- Middle of a survey drone's fuselage: joins both wings and houses the avionics. 60 a year.
- Datum, mm: x aft of nose, y starboard, z above ground.
- Spigots entering: 139.8 diameter at x 428, 122.4 at x 798, each 12 long, with a key on top 4 wide and 0.9 proud.
- Wing faces at y ±125, chord x 470–728. Through tubes: 20 diameter at x 565, z 223.5; 12 at x 650, z 215.5.
- Per wing: locking tongue 10 × 10 × 20 at x 520, z 223.5, M4 thread at y 112; bush 8 × 13 at x 676, z 210.5; 9W4 connector at x 609, z 218.5.
- Battery tray 82 wide, underside z 140; the battery ends at x 494.
- Avionics tray 168 × 66, M3 at 156 × 52, centred at x 677, top z 183; enters through a belly hatch at x 574–782, z 132, held by four M3 at (580, ±20) and (776, ±14).
- Bonded 6 mm longerons run from (748, ±58, 182) toward (1214, ±27, 187).
- Landing: 236 N up at x 422, y ±350; 112 N up at x 1259, y 0, through the tail; 175 N down on the battery tray.
- −10 to 40 °C, light rain.

The wings' bending should cross the fuselage in the two tubes. The skin holds those tubes and takes the wings' twist: at a landing the feet push 143 mm ahead of the front tube, 236 N × 0.143 m = 34 N·m a wing. It also carries the nose, the battery and the tail. Sintered PA12 makes the round shell, hollow wing fillets, sleeves and tray rails in one piece without tooling.

The general wall is 1.1 mm. Each tube runs in a full-width sleeve, with a 1.5 mm frame at x 565 and x 650 to spread its load into the shell. The wings close against 1.8 mm root walls.

The belly opening is 172 × 68 mm, which leaves the avionics tray 2 mm at each end and 1 mm at each side. The tray hangs under two cross beams with M3 inserts, so it can be fitted from below. The battery rails have flared mouths. A rear stop at x 496 leaves the battery 2 mm free.

A 14 mm hole on each side lets powder out of the fillet's leading edge. The longeron collars have lead-ins and slots for a glue nozzle.

The part in FreeCAD (millimetres):

```python
"""Centre section. Centre section: root fillets, joiner sleeves on two frames, and the avionics bay."""

import math
import FreeCAD as App
import Part
from FreeCAD import Vector

HULL_WALL = 1.1
FRAME = 1.5
PLAY = 0.2  # a side, in printed sockets and sleeves
EDGE = 0.9  # thickness of trailing edges
HULL = [(1, 198, 4.2), (8, 196, 12), (25, 193, 23), (60, 188.5, 36.5), (120, 185.5, 50.5), (200, 184.5, 60.5), (300, 184.5, 67.5), (420, 183.5, 72.5),
        (560, 182.5, 74), (700, 182, 69.5), (830, 181.5, 62), (950, 182.5, 53.5), (1080, 187, 44.5), (1200, 191, 37.5), (1329, 192, 34.5)]
CENTRE_X = 428
REAR_X = 798
END_X = HULL[-1][0]
WING_FOIL = (0.12, 0.04, EDGE)  # thickness, camber, trailing edge
WING = [(125, 470, 728, 220, 201), (832, 554, 740, 220, 208)]
WING_FOOT, WING_FOOT_FOIL = (10, 440, 790, 217, 201), (0.15, 0.025, 7)  # where the root fillet runs out on the fuselage
ROOT_Y = WING[0][0]
SIDES = (-1, 1)


def between(rows, at):
    """The row at that station, on a smooth curve through the rows; a straight one through two."""
    k = min(max(sum(r[0] <= at for r in rows) - 1, 0), len(rows) - 2)
    a, b = rows[k], rows[k + 1]
    h = b[0] - a[0]
    t = (at - a[0]) / h

    def rate(i, j):
        spans = [(q[0] - p[0], (q[j] - p[j]) / (q[0] - p[0])) for p, q in zip(rows[max(i - 1, 0):], rows[max(i - 1, 0) + 1:i + 2])]
        (h0, s0), (h1, s1) = spans[0], spans[-1]
        return (s0 * h1 + s1 * h0) / (h0 + h1) if s0 * s1 else 0

    return (at, *((1 + 2 * t) * (1 - t) ** 2 * a[j] + t * (1 - t) ** 2 * h * rate(k, j) + t * t * (3 - 2 * t) * b[j] + t * t * (t - 1) * h * rate(k + 1, j) for j in range(1, len(a))))


def steps(a, b, count):
    return [a + (b - a) * k / (count - 1) for k in range(count)]


def block(x0, x1, y0, y1, z0, z1):
    return Part.makeBox(abs(x1 - x0), abs(y1 - y0), abs(z1 - z0), Vector(min(x0, x1), min(y0, y1), min(z0, z1)))


def rod(a, b, d):
    a, b = Vector(a), Vector(b)
    return Part.makeCylinder(d / 2, (b - a).Length, a, b - a)


def post(d, z0, z1, x=0, y=0):
    return rod((x, y, z0), (x, y, z1), d)


def polygon(points):
    corners = [Vector(*p) for p in points]
    return Part.makePolygon(corners + corners[:1])


def turned(*outline):
    """A solid of revolution about z from (radius, z) corners."""
    return Part.Face(polygon([(r, 0, z) for r, z in outline])).revolve(Vector(0, 0, 0), Vector(0, 0, 1), 360)


def bore(d, depth, lead=0.5):
    """A hole from z = 0 down, with a lead-in."""
    return turned((0, 0.5), (d / 2 + lead, 0.5), (d / 2 + lead, 0), (d / 2, -lead), (d / 2, -depth), (0, -depth))


def facing(at, way, x=(0, 0, 1)):
    z, x = Vector(way), Vector(x)
    return App.Placement(Vector(at), App.Rotation(x, z.cross(x), z, "ZXY"))


def placed(shape, at):
    return shape.transformed(at.toMatrix())


def port(shape):
    """The port image of a starboard shape: the plain shape and its placement are mirrored apart."""
    at = shape.Placement
    plain = shape.copy()
    plain.Placement = App.Placement()
    image = plain.mirror(Vector(0, 0, 0), Vector(0, 1, 0))
    x, y, z, w = at.Rotation.Q
    image.Placement = App.Placement(Vector(at.Base.x, -at.Base.y, at.Base.z), App.Rotation(-x, y, -z, w))
    return image


def both(*shapes):
    """Starboard features and their port images."""
    return [*shapes, *(port(s) for s in shapes)]


def closed(points):
    """An aerofoil's outline: one curve round the nose and a straight trailing edge."""
    curve = Part.BSplineCurve()
    curve.interpolate(Points=points, Parameters=[float(k) for k in range(len(points))])
    return Part.Wire([curve.toShape(), Part.LineSegment(points[-1], points[0]).toShape()])


def hull_at(x, inset=0.0):
    """Height of the fuselage's centre and its radius, inset below the skin."""
    rooted = [(math.sqrt(r[0]), r[2]) for r in HULL]
    radius = lambda v: between(rooted, math.sqrt(v))[1]
    return between(HULL, x)[1], radius(x) - inset * math.hypot(1, (radius(x + 0.1) - radius(x)) / 0.1)


def hull(x0, x1, inset=0.0):
    wires = []
    for s in steps(math.sqrt(x0), math.sqrt(x1), 9):
        z, r = hull_at(s * s, inset)
        circle = Part.Circle(Vector(s * s, 0, z), Vector(1, 0, 0), r)
        circle.XAxis = Vector(0, 0, -1)
        wires.append(Part.Wire(circle.toShape()))
    return Part.makeLoft(wires, True, False, False, 8)


def foil_at(row, foil, u, side=0, inset=0.0):
    """The point at u of the chord on a section's upper face (side 1), lower face (-1) or camber line (0)."""
    (y, x0, x1, z0, z1), (thick, camber, edge) = row, foil

    def point(s):
        v = s * s
        half = 5 * thick * (0.2969 * abs(s) - 0.126 * v - 0.3516 * v ** 2 + 0.2843 * v ** 3 - 0.1036 * v ** 4) * (x1 - x0) + edge / 2 * v
        arch = camber * ((0.8 * v - v * v) / 0.16 if v < 0.4 else (0.2 + 0.8 * v - v * v) / 0.36) * (x1 - x0)
        return Vector(x0 + (x1 - x0) * v, y, z0 + (z1 - z0) * v + arch + math.copysign(half, s) * abs(side))

    s = math.sqrt(u) * (side or 1)
    along = (point(s + 1e-4) - point(s - 1e-4)).normalize() if inset else Vector()
    return point(s) + Vector(along.z, 0, -along.x) * inset


def chord_parts(last=1.0):
    """(u, side) from the upper trailing edge round the nose to the lower one."""
    return [(last * (1 - math.cos(k / 14 * math.pi * 0.75)) / (1 - math.cos(math.pi * 0.75)), 1 if k >= 0 else -1) for k in range(14, -15, -1)]


def root_fillet(rows, foil, foot, foot_foil, inset=0.0, last=1.0):
    """Carries a panel's root section on to the fuselage, in a hollow curve that runs out just under its skin."""

    def on_hull(p, depth):
        inner, outer = 0, rows[0][0]
        z, r = hull_at(p.x, depth)
        for _ in range(22):
            y = (inner + outer) / 2
            inner, outer = (y, outer) if math.hypot(y, p.z - z) < r else (inner, y)
        return Vector(p.x, y, p.z)

    curves = []
    for u, side in chord_parts(last):
        start, end = foil_at(rows[0], foil, u, side, inset), on_hull(foil_at(foot, foot_foil, u, side, inset), inset + 0.9)
        corner = on_hull(foil_at(between(rows, end.y), foil, u, side, inset), inset - 1.5)
        curves.append((start, corner + ((start + end) * 0.5 - corner) * u ** 4, end))
    wires = [closed([a * (1 - t) ** 2 + b * (2 * t * (1 - t)) + c * (t * t) for a, b, c in curves]) for t in steps(0, 1, 6)]
    buried = closed([Vector(c.x, foot[0], c.z) for _, _, c in curves])
    skin = Part.makeLoft(wires, False, False, False, 8)
    core = Part.makeLoft([wires[-1], buried], False, True)
    shell = Part.makeCompound([Part.Face(wires[0]), *skin.Faces, *core.Faces, Part.Face(buried)])
    shell.sewShape(1e-4)
    solid = Part.makeSolid(shell.Shells[0])
    if not solid.isValid():
        solid.fix(1e-6, 1e-6, 1e-3)
    return solid


LAP = 12
MAIN_JOINER = (565, 223.5, 20, 470)
REAR_JOINER = (650, 215.5, 12, 400)
PIN_X = 676
PIN_Z = 210.5
PIN_BUSH = (8, 13)
LUG_X = 520
LUG_Z = 223.5
LUG_TONGUE = (10, 20)
LUG_H = 10
LUG_LOCK = 13
LUG_LEAD, LIMITER = 1.5, (7.5, 5, 11)  # chamfer on the lug; the lock screw's sleeve: diameter, length, flange
ROOT_SHELL = (53, 47, 38.4, 41.2)
SHELL_H = (12.5, 7.9, 10.7)
SHELL_SEAT = 4
SHELL_DEPTH = 15
FLOAT = 0.7
PLUG_X = 609
PLUG_Z = 218.5
LONGERON, LONGERON_D = ((748, 58, 182), (1214, 27, 187)), 6
COLLAR = 10
SHEET = 1.5
BEND_R = 1.5
BATTERY_X = 294
BATTERY = (200, 70, 69)
TRAY_Z = 140
TRAY_HALF = 41
HATCH_X = (574, 782)
HATCH_Z = 132
OPENING = (677, 172, 68)
HATCH_SCREWS = [(x, s * y) for x, y in ((580, 20), (776, 14)) for s in SIDES]  # unequal pairs, so that it fits one way only
DECK = (168, 66, 3)
DECK_Z = 180
DECK_SCREWS = (156, 52)


def grid(size, x=0):
    return [(x + i * size[0] / 2, j * size[1] / 2) for i in SIDES for j in SIDES]


def rounded(length, width, radius, z0, z1, x=0, y=0):
    """A block with round upright corners."""
    plain = block(x - length / 2, x + length / 2, y - width / 2, y + width / 2, z0, z1)
    return plain.makeFillet(radius, [e for e in plain.Edges if abs(e.Vertexes[0].Z - e.Vertexes[1].Z) > 1e-6])


def prism(points, z0, z1):
    return Part.Face(polygon([(x, y, z0) for x, y in points])).extrude(Vector(0, 0, z1 - z0))


def tapered(*outlines):
    return Part.makeLoft([polygon(points) for points in outlines], True, True)


def tongue_along(x0, x1, z0, z1, y0, y1, y2, wider):
    """A tongue's slot along y: straight from y0 to y1, then wider towards y2, a side."""
    mouth = tapered(*([(x0 - more, y, z0 - more), (x1 + more, y, z0 - more), (x1 + more, y, z1 + more), (x0 - more, y, z1 + more)] for y, more in ((y1, 0), (y2, wider))))
    return [block(x0, x1, y0, y1, z0, z1), mouth]


def insert_hole(d, length, deep=1.5):
    """For a heat-set insert from z = 0 down, with room for the screw's tip."""
    return turned((0, 0.2), (d / 2 + 0.5, 0.2), (d / 2 + 0.5, -length - deep), (0, -length - deep))


FLIP = App.Rotation(Vector(1, 0, 0), 180)
SOCKET_AT = facing((PLUG_X, ROOT_Y, PLUG_Z), (0, 1, 0), (1, 0, 0))
PIN_AT = facing((PIN_X, ROOT_Y, PIN_Z), (0, 1, 0))
LIMITER_AT = Vector(LUG_X, ROOT_Y - LUG_LOCK, LUG_Z - LUG_H / 2 - LIMITER[1])


def lap_radius(x):
    return round(hull_at(x)[1] - 2.8, 1)


def joint_at(x, way):
    return facing((x, 0, hull_at(x)[0]), (way, 0, 0), (0, 0, 1))


def socket(x, way):
    r = lap_radius(x)
    return [placed(s, joint_at(x, -way)) for s in (bore(2 * (r + PLAY), LAP + 2), block(r - 1, r + 1.1, -2.2, 2.2, -5.5, 1))]


def slab(x0, x1):
    return block(x0, x1, -140, 140, 80, 280)


def frame(x, depth, solid_above=280):
    z, r = hull_at(x)
    return slab(x - FRAME / 2, x + FRAME / 2).cut(rod((x - 2, 0, z), (x + 2, 0, z), 2 * (r - depth)).cut(block(x - 3, x + 3, -90, 90, solid_above, 300)))


def rails(x0, x1, z, half):
    """Grooves for the edges of a tray."""
    rail = block(x0, x1, half - 3, 80, z - 1.5, z).fuse([block(x0, x1, half + 0.3, half + 1.5, z - 1, z + SHEET + 1.5), block(x0, x1, half - 2, half + 1.5, z + SHEET + 0.3, z + SHEET + 1.5)]).removeSplitter()
    return both(rail, block(x0, x1, half - 1, half + 0.1, 100, z - 1))


def battery_rails(x0, x1, flare):
    """Rails whose mouth is a funnel, 3 wider each way."""
    mouth = [(x, TRAY_HALF + 0.3 + more, TRAY_Z - more, TRAY_Z + SHEET + 0.3 + more) for x, more in ((x0 - 1, 3.3), (x0 + flare, 0))]
    funnel = tapered(*([(x, 30, low), (x, y, low), (x, y, high), (x, 30, high)] for x, y, low, high in mouth))
    return [*rails(x0 + flare, x1, TRAY_Z, TRAY_HALF), *both(block(x0, x0 + flare, TRAY_HALF - 3, TRAY_HALF + 4.5, 100, TRAY_Z + SHEET + 4.5).cut(funnel))]


def on_longeron(x):
    a, b = map(Vector, LONGERON)
    return a + (b - a) * ((x - a.x) / (b.x - a.x))


def longeron_collars(*stations, long=COLLAR):
    """Glue seats for the longerons, each on a web to the skin."""
    seats = [(on_longeron(x - long / 2), on_longeron(x + long / 2)) for x in stations]
    return both(*(s for a, b in seats for s in (rod(a, b, LONGERON_D + 3.6), block(a.x + 0.6, b.x - 0.6, a.y, 90, a.z - 3, a.z + 3))))


def longeron_ways():
    return both(rod(on_longeron(LONGERON[0][0] - 0.2), on_longeron(END_X), LONGERON_D + 2 * PLAY))


def collar_mouths(*stations, long=COLLAR):
    """Each collar has a lead-in, and a slot on its inner side for a long glue nozzle, which reaches it through the belly hatch."""
    way = Vector(LONGERON[1]) - Vector(LONGERON[0])
    return both(*(placed(s, facing(on_longeron(x + long / 2), way, (0, 0, 1))) for x in stations for s in (bore(LONGERON_D + 0.2, 2, 0.8), block(-1.2, 1.2, 0, 6.5, -long / 2 - 3, 3 - long / 2))))


def tube_along(tube, y0, y1, more=0.0):
    x, z, d, _ = tube
    return rod((x, y0, z), (x, y1, z), d + more)


def joiner_way(tube, lead=0.6):
    """The joiner's hole from root to root, with a lead-in at each end."""
    x, z, d, _ = tube
    r, y = d / 2 + PLAY, ROOT_Y
    way = turned((0, -y - 0.5), (r + lead, -y - 0.5), (r + lead, -y), (r, lead - y), (r, y - lead), (r + lead, y), (r + lead, y + 0.5), (0, y + 0.5))
    return placed(way, facing((x, 0, z), (0, 1, 0)))


def slug(width, high, z0, z1):
    return block(-width / 2, width / 2, -high / 2, high / 2, z0, z1)


def plug_pocket(at, shell=ROOT_SHELL, play=PLAY):
    """The plug is screwed tight. The socket floats on two shouldered bushes, so that it finds the plug and takes no flight load."""
    flange, pitch, _, body = shell
    return [placed(s, at) for s in (slug(body + 2 * play, SHELL_H[2] + 2 * play, -SHELL_DEPTH - 1, 1), slug(flange + 2 * play, SHELL_H[0] + 2 * play, -SHELL_SEAT, 1), *(post(1.7, -11.3, 0, s * pitch / 2) for s in SIDES))]


def plug_boss(at, shell=ROOT_SHELL, face=0):
    return placed(slug(shell[0] + 4, 16.5, -12.5, face), at)


wing_root = (WING, WING_FOIL, WING_FOOT, WING_FOOT_FOIL)
beams, stop = [OPENING[0] + s * DECK_SCREWS[0] / 2 for s in SIDES], BATTERY_X + BEND_R + BATTERY[0] + 0.5
collars, (lug_w, lug_l), lug_z = (LONGERON[0][0] + 3.5, LONGERON[0][0] + 20), LUG_TONGUE, (LUG_Z - LUG_H / 2, LUG_Z + LUG_H / 2 + 0.3)

room = hull(CENTRE_X - 1, REAR_X + 1, HULL_WALL)
room = room.fuse(both(root_fillet(*wing_root, HULL_WALL + 0.1, 0.94)))
room = room.cut([slab(CENTRE_X - 2, CENTRE_X + LAP + 0.3), slab(REAR_X - LAP - 1, REAR_X + 2), *both(block(400, 800, ROOT_Y - 1.8, ROOT_Y + 1, 150, 280))])
room = room.cut([frame(MAIN_JOINER[0], 7, 206), frame(REAR_JOINER[0], 7, 206), frame(485, 5)])
room = room.cut([tube_along(t, -ROOT_Y, ROOT_Y, 2.6) for t in (MAIN_JOINER, REAR_JOINER)])
room = room.cut(both(block(LUG_X - 8, LUG_X + 8, ROOT_Y - LUG_TONGUE[1] - 2, ROOT_Y, 190, LUG_Z + 8), plug_boss(SOCKET_AT), block(PIN_X - 6.5, PIN_X + 6.5, ROOT_Y - PIN_BUSH[1] - 2, ROOT_Y, 190, 250)))
room = room.cut(battery_rails(CENTRE_X + LAP + 3, stop + 4, 8))
room = room.cut(block(stop, stop + 3, -TRAY_HALF - 1, TRAY_HALF + 1, 100, TRAY_Z + 12).cut(block(stop - 1, stop + 4, -24, 24, 99, TRAY_Z - 8)))  # the battery's rear stop
room = room.cut([block(HATCH_X[0] - FRAME, HATCH_X[1] + FRAME, -80, 80, 90, HATCH_Z + 2.5), *(post(8, HATCH_Z, HATCH_Z + 6.5, x, y) for x, y in HATCH_SCREWS)])
room = room.cut([block(x - 3.5, x + 3.5, -80, 80, DECK_Z + DECK[2], DECK_Z + DECK[2] + 7) for x in beams])
room = room.cut(longeron_collars(*collars))

centre = hull(CENTRE_X, REAR_X)
centre = centre.fuse(both(root_fillet(*wing_root)))
centre = centre.cut(room.Solids)
centre = centre.cut([*socket(CENTRE_X, 1), *socket(REAR_X, -1), *longeron_ways(), *collar_mouths(*collars)])
centre = centre.cut([joiner_way(t) for t in (MAIN_JOINER, REAR_JOINER)])
centre = centre.cut(both(*tongue_along(LUG_X - lug_w / 2 - PLAY, LUG_X + lug_w / 2 + PLAY, *lug_z, ROOT_Y - lug_l - 0.5, ROOT_Y - LUG_LEAD, ROOT_Y + 0.5, LUG_LEAD + 0.5),
                         prism([(-5, -4), (5, -4), (9.5, 0.5), (-9.5, 0.5)], *lug_z).translated(Vector(LUG_X, ROOT_Y, 0))))
centre = centre.cut(both(post(LIMITER[0] + 2 * PLAY, 0, LIMITER[1] + 1).translated(LIMITER_AT), post(LIMITER[2] + 2 * PLAY, -20, 1).translated(LIMITER_AT),
                         placed(bore(PIN_BUSH[0] + 2 * PLAY, PIN_BUSH[1]), PIN_AT), *plug_pocket(SOCKET_AT, play=FLOAT + 0.1)))
centre = centre.cut(both(rod((482, 92, 222), (488, 92, 222), 14)))  # lets the powder out of the leading edge
centre = centre.cut([block(*HATCH_X, -80, 80, 90, HATCH_Z), rounded(*OPENING[1:], 5, HATCH_Z - 1, HATCH_Z + 8, OPENING[0])])
centre = centre.cut([placed(insert_hole(3, 4), App.Placement(Vector(x, y, HATCH_Z), FLIP)) for x, y in HATCH_SCREWS])
centre = centre.cut([placed(insert_hole(3, 4, 2), App.Placement(Vector(x, y, DECK_Z + DECK[2]), FLIP)) for x, y in grid(DECK_SCREWS, OPENING[0])])

result = centre
Part.show(result)
```
